The fixed jaw of a tank gripper stands on this part, and the closing cylinder pulls on it.

Heights are from the gripper plate's surface; distances are from the plane that the two fingers seat on, towards the tank.
- Fingers: 12 mm plate, ±0.5 mm as rolled, on edge, 40 mm to each side of the middle. Two M6 screws each, at heights of 13 and 37 mm, come 13 mm out of the finger.
- Cylinder: mounting face at 25 mm, four M8 threads 18 high by 40 wide, centred 19 mm high.
- Gripper plate, 12 mm thick: two holes for M10 at 12.5 mm, 82 mm to each side.
- The cylinder closes with 990 N; the tank pushes back on the fingers 253 mm above the plate.
- The fingers must stay square, and be replaceable.
- Keep it light: it hangs on a robot's wrist.
- 1,500 a year.

Cylinder and tank act in opposite directions, 234 mm apart in height, so the block has to pass 990 × 0.234 = 232 N m into the plate. It is a bar of 6061-T6, sawn to 190 mm with a section of 40 by 50 mm, then slotted and drilled from a jig. Aluminium keeps the wrist's load down.

Each finger sits in a slot 15 mm deep and 12.7 mm wide, which takes even 12.5 mm plate. The slot keeps it square, and the screws clamp it to the floor. The M6 threads are 15 mm deep.

The metal beside the slots reaches 15 mm behind the seating plane. The block would tip over that edge, 27.5 mm from the M10 screws: 232 / 0.0275 / 2 = 4.2 kN each, well under their preload. Their threads go 26 mm deep.

Four 9 mm holes let M8 screws through to the cylinder, between the slots.

The part in OpenSCAD (millimetres):

```openscad
/* Jaw block.

Height runs along x, and the gripper plate's surface is at x = 12. The fingers seat on the plane y = 67, and the tank lies towards -y. z runs to the sides, from the middle. */

$fn = 96;
eps = 0.01;

PITCH = [[6, 1], [8, 1.25], [10, 1.5]];
CLEARANCE = [[6, 6.6], [8, 9], [10, 11]];

GRIPPER_PLATE = 12;
TANK_Y = -137;
TANK_RADIUS = 200;
JAW_SHEET = 12;
JAW_LEVELS = [-40, 40];
FINGER_SLOT = [JAW_SHEET + 0.7, 15];
JAW_ROOT = TANK_RADIUS + 4;     // from the tank's middle to the face that a finger is screwed to
FIXED_ROOT = TANK_Y + JAW_ROOT;
FINGER_SCREW = 6;
FINGER_SCREW_LENGTH = 55;
FINGER_SCREW_GRIP = 42;
JAW_BLOCK = [50, 40, 190];
JAW_BLOCK_BACK = FIXED_ROOT + FINGER_SLOT[1];
JAW_BLOCK_SCREW = 10;
JAW_BLOCK_SCREW_LENGTH = 35;
CYLINDER_X = GRIPPER_PLATE + 19;
CYLINDER_HEAD = JAW_BLOCK_BACK - JAW_BLOCK[1];
CYLINDER_SCREW = 8;

// Holes go down from z = 0.
module drill(d, depth) {
    translate([0, 0, -depth])
        cylinder(d = d, h = depth + eps);
}

// A thread for a screw that reaches "reach" into the part, and its tap drill.
module tapped(m, reach) {
    pitch = lookup(m, PITCH);
    depth = ceil(reach + 2 * pitch);
    drill(m, depth);
    drill(m - pitch, depth + 2 * pitch);
}

module finger_slots() {
    for (z = JAW_LEVELS)
        translate([0, FIXED_ROOT, z - FINGER_SLOT[0] / 2])
            cube([2 * GRIPPER_PLATE + JAW_BLOCK[0], FINGER_SLOT[1] + eps, FINGER_SLOT[0]]);
}

module jaw_block_holes() {
    for (z = [-82, 82])
        translate([GRIPPER_PLATE, FIXED_ROOT - 12.5, z])
            rotate([0, -90, 0])
                tapped(JAW_BLOCK_SCREW, JAW_BLOCK_SCREW_LENGTH - GRIPPER_PLATE);

    for (x = [GRIPPER_PLATE + 13, GRIPPER_PLATE + 37], z = JAW_LEVELS)
        translate([x, FIXED_ROOT, z])
            rotate([-90, 0, 0])
                tapped(FINGER_SCREW, FINGER_SCREW_LENGTH - FINGER_SCREW_GRIP);

    for (x = [-9, 9], z = [-20, 20])
        translate([CYLINDER_X + x, JAW_BLOCK_BACK, z])
            rotate([-90, 0, 0])
                drill(lookup(CYLINDER_SCREW, CLEARANCE), JAW_BLOCK[1] + eps);
}

difference() {
    translate([GRIPPER_PLATE, CYLINDER_HEAD, -JAW_BLOCK[2] / 2])
        cube(JAW_BLOCK);
    finger_slots();
    jaw_block_holes();
}
```
